We need the floor of a benchtop oven's cabinet, 1,000 a year. Measure x from the cabinet's left side, y from its front and z from the floor's underside.

- The shell's sides touch the floor at x 1 and 709. Rear panels close the cabinet at y 414.
- Front and rear frames stand on it. Their side flanges reach 42 mm inward along the shell.
- Bearers stand at x 279 and 579. The chamber's M6 bolts are tightened through the floor there, at y 45 and 209.
- Castors hang at x 65 and 645, y 52.5 and 362.5, each by four M6 screws on a 42 mm square, into nut plates laid inside.
- The left side panel hooks behind an upright ledge, top at z 34.

Oven and samples weigh up to 115 kg. On an uneven bench two castors may carry it all: 115 × 9.81 / 2 = 564 N each.

The floor ties frames, bearers and castors together, and gives the side panel its ledge. I cut it by laser from 1.5 mm steel DC01, fold two flanges and powder coat it with the welded cabinet.

It is 708 mm wide, to fit between the shell's sides, and 414 mm deep. The left and right flanges rise 34 mm. They stiffen the side edges, and the left one is the ledge for the hooks. They stop 44 mm from each end, which leaves 2 mm to the frames' side flanges. The front and rear edges stay flat, because the frames' own flanges lie on them.

Sixteen holes of 7 mm give the M6 castor screws 1 mm of play. The nut plates spread each castor's 564 N over the sheet. Four holes of 22 mm let a socket through to the chamber's bolts, whose heads measure 10 mm across flats.

The part in OpenSCAD (millimetres):

```openscad
// Base. The origin is the middle of its underside, at the cabinet's x 355 and y 207; z points up.

$fn = 96;

WIDE_CLEARANCE_6 = 7;  // M6, where a folded piece is set true before its screws are tightened
WIDTH = 710;
DEPTH = 415;
SKIN_T = 1;
BASE_T = 1.5;
FRAME_W = WIDTH - 2 * SKIN_T;
FRAME_SIDE = 42;
REAR_Y = DEPTH - SKIN_T;  // where port panel and rear cover seat
BASE_FLANGE = 34;  // also the side panel's lower ledge
BEARER_PITCH = 300;
SOCKET_HOLE = 22;
CASTOR_INSET_X = 65;
CASTOR_INSET_Y = 52.5;
CASTOR_HOLES = 42;
COLUMN_W = 142;
DOOR_GAP = 6;
DOOR_W = WIDTH - COLUMN_W - DOOR_GAP;
DOOR_X = WIDTH - DOOR_W / 2;  // the middle of door, window and chamber
RIB_YS = [45, 209];
eps = 0.01;

function row(middle, pitch, count = 2) =
    [for (k = [0 : count - 1]) middle + pitch * (k - (count - 1) / 2)];

function corners(pitches, middle = [0, 0]) =
    [for (v = row(middle[1], pitches[1]), u = row(middle[0], pitches[0])) [u, v]];

CASTORS = corners([WIDTH - 2 * CASTOR_INSET_X, DEPTH - 2 * CASTOR_INSET_Y], [WIDTH / 2, DEPTH / 2]);
CASTOR_SCREWS = [for (castor = CASTORS, hole = corners([CASTOR_HOLES, CASTOR_HOLES], castor)) hole];
CHAMBER_FEET = [for (y = RIB_YS, x = row(DOOR_X, BEARER_PITCH)) [x, y]];

// A U-shaped outline, open at the top, with bends of radius r about centres at height bend.
module trough(width, top, bend, r) {
    hull() {
        for (side = [-1, 1])
            translate([side * (width / 2 - r), bend])
                circle(r);
        translate([-width / 2, bend])
            square([width, top - bend]);
    }
}

// A U with its back on the x axis and its legs toward +y; the inside radius is one thickness.
module channel(width, depth, t) {
    difference() {
        trough(width, depth, 2 * t, 2 * t);
        trough(width - 2 * t, depth + eps, 2 * t, t);
    }
}

// A channel along y whose legs stop short of both ends.
module notched_channel(width, depth, t, length, notch) {
    difference() {
        rotate([90, 0, 0])
            linear_extrude(length, center = true)
                channel(width, depth, t);
        for (p = corners([width, length]))
            translate([p[0] - 5 * t / 2, p[1] - notch, -eps])
                cube([5 * t, 2 * notch, depth + 2 * eps]);
    }
}

module base() {
    difference() {
        notched_channel(FRAME_W, BASE_FLANGE, BASE_T, REAR_Y, FRAME_SIDE + 2);
        translate([-WIDTH / 2, -REAR_Y / 2, -eps])
            linear_extrude(BASE_T + 2 * eps) {
                for (p = CASTOR_SCREWS)
                    translate(p) circle(WIDE_CLEARANCE_6 / 2);
                for (p = CHAMBER_FEET)
                    translate(p) circle(SOCKET_HOLE / 2);
            }
    }
}

base();
```
